When a coolant plug is pulled from its socket, this sliding part must shut it. The datum is a shoulder inside the plug's nose. Ahead of it is a 3.6 mm bore with a lead-in opening to 4.0, ending at the nose's tip at 3.8; behind it is a 5.2 chamber. The socket's post pushes the part back from a rest position 0.5 behind the tip. It must travel 7.1 and then stop on a tail's flat face 12.3 behind the shoulder, which has a 4.8 bore. A spring, 3.4 inside and 4.6 outside, pushes it forward with 8.4 N at rest. Open, it must let 1 l/min of glycol coolant past and through the spring; shut, it holds 5 bar, 15 at proof. We build 40,000 a year.

The part has to seal, guide itself and stay out of the flow. It is turned from stainless 303 bar, and then two flats are milled.

The head is 3.52 across and 3.3 long, so it rests 0.5 behind the tip. Its groove, 2.0 at the floor and 1.5 wide, takes a 2 × 1 O-ring, which the 3.6 bore squeezes by 20%.

Behind the head is a blade 1.4 thick and 5.1 wide. Its edges run in the chamber and its front shoulder stops the valve when shut. About 14 mm² stays free beside it.

The blade ends 5.2 behind the shoulder, which leaves exactly 7.1 to the tail's face. A notch 3.4 wide and 2.5 deep forks that end. The two prongs press on the spring's end coil and later stop on the tail, while the spring's bore stays open to the flow.

CAD program (FreeCAD, mm):

```python
"""Valve, drawn at rest. z runs towards the nose's tip; the nose's shoulder, the datum, is at z = 19.3 (Z_SEAT)."""

import FreeCAD as App
import Part
from FreeCAD import Vector

STROKE = 7.1
Z_TAIL = 7
Z_SEAT = 19.3
Z_TIP = 23.1
CHAMBER = 5.2
SEAT_BORE = 3.6
BLADE_T = 1.4
FORK_L = 2.5
SPRING_D = 4.6
SPRING_WIRE = 0.6


def turned(profile):
    """A solid of revolution about z, from (diameter, z) pairs."""
    points = [Vector(d / 2, 0, z) for d, z in profile]
    face = Part.Face(Part.makePolygon(points + points[:1]))
    return face.revolve(Vector(0, 0, 0), Vector(0, 0, 1), 360)


Z_VALVE, Z_GROOVE, VALVE_GROOVE, VALVE_GROOVE_W, HEAD_D = Z_TIP - 0.5, Z_SEAT + 1, 2, 1.5, SEAT_BORE - 0.08
VALVE = [(HEAD_D - 0.8, Z_VALVE), (HEAD_D, Z_VALVE - 0.4), (HEAD_D, Z_GROOVE + VALVE_GROOVE_W), (VALVE_GROOVE, Z_GROOVE + VALVE_GROOVE_W), (VALVE_GROOVE, Z_GROOVE),
         (HEAD_D, Z_GROOVE), (HEAD_D, Z_SEAT), (CHAMBER - 0.1, Z_SEAT), (CHAMBER - 0.1, Z_TAIL + STROKE)]
Z_BLADE, FORK_D = Z_SEAT + 0.2, SPRING_D - 2 * SPRING_WIRE

# a head with an O-ring, on a flat blade that guides it; the blade is forked, and leaves the way through the spring free
end = Z_TAIL + STROKE
body = turned([(0, Z_VALVE), *VALVE, (FORK_D, end), (FORK_D, end + FORK_L), (0, end + FORK_L)])
sides = [Part.makeBox(8, 4, Z_BLADE, Vector(-4, y, 0)) for y in (-BLADE_T / 2 - 4, BLADE_T / 2)]

result = body.cut(sides)
Part.show(result)
```
